Design the first length of a freezer's evaporator, the one that chills the ceiling. Boiling ethane at about −97 °C runs through it; the circuit cuts out at 25 bar.

It lies on an aluminium sheet, 0.5 mm thick, on top of the chamber. Datum: mid-width of the cabinet, its front face, and the top of that sheet. The sheet covers x ±440 and y 60 to 650. Three rivets stand up at y = 460, x = −290, 0 and 290.

- Inlet: a socket for 10 mm tube, 10 mm deep, with its mouth at (−255, 720), facing forward, axis 5 mm above the sheet.
- Outlet: a 10 mm coupling with a vertical axis at (−471.5, 140). Its mouth faces up, 82 mm below the sheet's top, and takes 10 mm of tube.

There is 70 mm of foam above. The tube is taped down and brazed at both ends. Quantity: 1,500 a year.

A thin sheet carries cold only a short way sideways, so the tube has to visit nearly all of it. It crosses the ceiling six times, 96 mm apart, from y = 620 to y = 140; the first pass starts at the inlet, x = −255. Between passes no part of the sheet is more than 48 mm from a tube's centre. The rivets at y = 460 fall between two passes.

The tube is copper, 10 mm outside with a 0.8 mm wall, because it conducts, bends and brazes well. At 25 bar the wall sees 2.5 × 4.2/0.8 ≈ 13 MPa.

All bends have one centre-line radius, 18.5 mm, so a single bending die makes the piece. The runs turn at x = ±400, inside the sheet's edges. The last run goes on past the left edge to x = −471.5 and drops into the coupling. Everything before that drop lies in one plane, so the tube touches the sheet along its passes. The developed length is about 5.3 m, with no joint over the ceiling.

CAD program (CadQuery, mm):

```python
"""Evaporator inlet. x and y are the brief's; z starts at the cabinet's mid-height, so the sheet's top is at z = 656.5."""

import cadquery as cq

WIDTH = 1110
CAB_H = 1520
WALL, LINER_R = 105, 12
OPEN_W, OPEN_H = WIDTH - 2 * WALL, CAB_H - 2 * WALL
SKIN = 1
COIL_D = 10
GAS_D = 8
CAPILLARY_D = 2
TUBE_T = 0.8
SOCKET = 10
RETURN_TAIL = (-260, 780)
SPREADER_T = 0.5
COIL_TOP, COIL_PITCH, COIL_FRONT, COIL_KICK = 507, 115, 140, 15
CEILING_PASSES, CEILING_PITCH, CEILING_X, FEED_Y = 6, 96, 400, 740
BOTH = (-1, 1)

COIL_R = LINER_R + SKIN + SPREADER_T + COIL_D / 2
COIL_SIDE, COIL_ROOF = (face + SKIN + SPREADER_T + COIL_D / 2 for face in (OPEN_W / 2, OPEN_H / 2))
COUPLING = (-COIL_SIDE - COIL_KICK, COIL_FRONT, COIL_TOP + COIL_PITCH / 2)

FEED_X = RETURN_TAIL[0] + (GAS_D + CAPILLARY_D) / 2
CEILING_RUN = [
    (s * (-1) ** k * CEILING_X, COIL_FRONT + (CEILING_PASSES - 1 - k) * CEILING_PITCH)
    for k in range(CEILING_PASSES)
    for s in BOTH
][1:-1]

run = [(FEED_X, FEED_Y - SOCKET), (FEED_X, CEILING_RUN[0][1]), *CEILING_RUN, COUPLING[:2]]
points = [*[(x, y, COIL_ROOF) for x, y in run], COUPLING]
path = cq.Wire.makePolygon([cq.Vector(*p) for p in points]).fillet(COIL_R)

result = (
    cq.Workplane("XZ", origin=points[0])
    .circle(COIL_D / 2)
    .circle(COIL_D / 2 - TUBE_T)
    .sweep(path)
)
```
